- Covers the 380 V connections on top of a router spindle, closed to IP50 and opened only with a tool.
- Datum: motor roof under the box's middle; x across, y rearward, z up. A gasket, 0.8 thick when squeezed, lies between.
- M3 screws from above at x ±25, y ±26, lightly tightened.
- Inside: terminal board 46 x 26 centred at (0, -6), its studs up to z 24; earth screw at (-9, -24); leads rising at (-13, 16). Cores must loop over the studs.
- A 10 mm cable enters from the rear through a PG11 gland, thread 18.6 x 1.41, 7 long, 22 across flats.
- The box slides along the connected cable and drops over the studs.
- Height available: 50. Roof near 100 °C.
- 3,000 a year.

Live terminals on a hot roof call for an insulating, flame-retardant plastic, so I mould the box in PA6-GF30 V0 with 2.5 mm walls and 1° of draft. It is one open-bottomed shell, since it has to drop over finished wiring.

The base is 60 x 64 mm and 7 mm high. Above it the corners are cut off by 18.5 mm, which makes an octagon. The cut corners leave lands for the four screws, reached from above and outside the sealed room. Posts back the lands, so the screws press straight down on the gasket.

At 30.5 mm high, the box leaves 4.3 mm above the studs for the cores.

A 2.5 mm wall would hold under two turns of PG11 thread. A boss 23 mm wide stands 6 mm out of the rear wall and makes it 8.5 mm, enough for the gland's full 7 mm. A slide in the mould forms the boss and cores its hole to about 17.3 mm, for tapping afterwards; the program draws the hole at the thread's full 18.6 mm. Moulded solid, the boss would sink and hold voids.

CAD program (build123d, mm):

```python
"""Terminal box. z 0 is its underside, 0.8 above the motor roof."""

from math import radians, tan
from build123d import *

CLEARANCE = {3: 3.4, 4: 4.5, 5: 5.5}
EDGE = 0.5
WALL = 2.5
DRAFT = 1
BLEND = 0.7
BOX_W = 60
BOX_L = 64
BOX_H = 30.5
BOX_CUT = 18.5
BOX_R = 1.5
BASE_H, BASE_R, RIM_W, RIM_H, POST, SPOT_D, SPOT_DEEP = 7, 4, 2, 0.5, 7, 6.4, 0.8
BOX_HOLES = [(x, y) for x in (-25, 25) for y in (-26, 26)]
FLASH, FLASH_H = [(-4, -16), (5, 0), (0.5, 1.5), (5, 13), (0, 14), (-4, -1), (0.5, -2.5)], 0.4  # raised on the lid
GLAND_Z = 15.5
GLAND_D = 18.6
BOSS_D = 23
BOSS_L = 6


def slope(angle):
    return tan(radians(angle))


def octagon(inset=0):
    with BuildSketch() as outline:
        Rectangle(BOX_W - 2 * inset, BOX_L - 2 * inset)
        chamfer(outline.vertices(), BOX_CUT - inset * (1 - slope(22.5)))
        fillet(outline.vertices(), BOX_R)
    return outline.sketch


def box_body(wall=0):
    """The terminal box's outer form, or the room that a wall leaves inside it."""
    with BuildPart() as body:
        with BuildSketch():
            RectangleRounded(BOX_W - 2 * wall, BOX_L - 2 * wall, BASE_R - wall)
        extrude(amount=BASE_H - wall, taper=DRAFT)
        fillet(body.edges().group_by(Axis.Z)[-1], BLEND)
        extrude(octagon(wall), BOX_H - wall - RIM_H * bool(wall), taper=DRAFT)
        fillet(body.edges().group_by(Axis.Z)[-1], BLEND)
    return body.part


port = GLAND_D

rear = Plane((0, BOX_L / 2 + BOSS_L, GLAND_Z), z_dir=(0, -1, 0))
with BuildPart() as room:
    add(box_body(WALL))
    with BuildSketch(), GridLocations(BOX_W - POST, BOX_L - POST, 2, 2):  # screw posts in the corners
        RectangleRounded(POST + 4, POST + 6, POST / 2)
    extrude(amount=BASE_H, taper=-DRAFT, mode=Mode.SUBTRACT)
with BuildPart() as box:
    add(box_body())
    with BuildSketch(Plane.XY.offset(BOX_H)):
        add(octagon(RIM_W + EDGE))
    extrude(amount=-RIM_H, mode=Mode.SUBTRACT)
    with BuildSketch(Plane.XY.offset(BOX_H - RIM_H)):
        Polygon(*FLASH, align=None)
    extrude(amount=FLASH_H)
    with BuildSketch(rear):
        Circle(BOSS_D / 2)
    extrude(amount=BOSS_L + WALL, taper=-DRAFT)
    add(room.part, mode=Mode.SUBTRACT)
    with BuildSketch(rear):
        Circle(port / 2)
    extrude(amount=BOSS_L + 2 * WALL, mode=Mode.SUBTRACT)
    with Locations(*[(x, y, BASE_H) for x, y in BOX_HOLES]):
        CounterBoreHole(CLEARANCE[3] / 2, SPOT_D / 2, SPOT_DEEP, BASE_H)

result = box.part
```
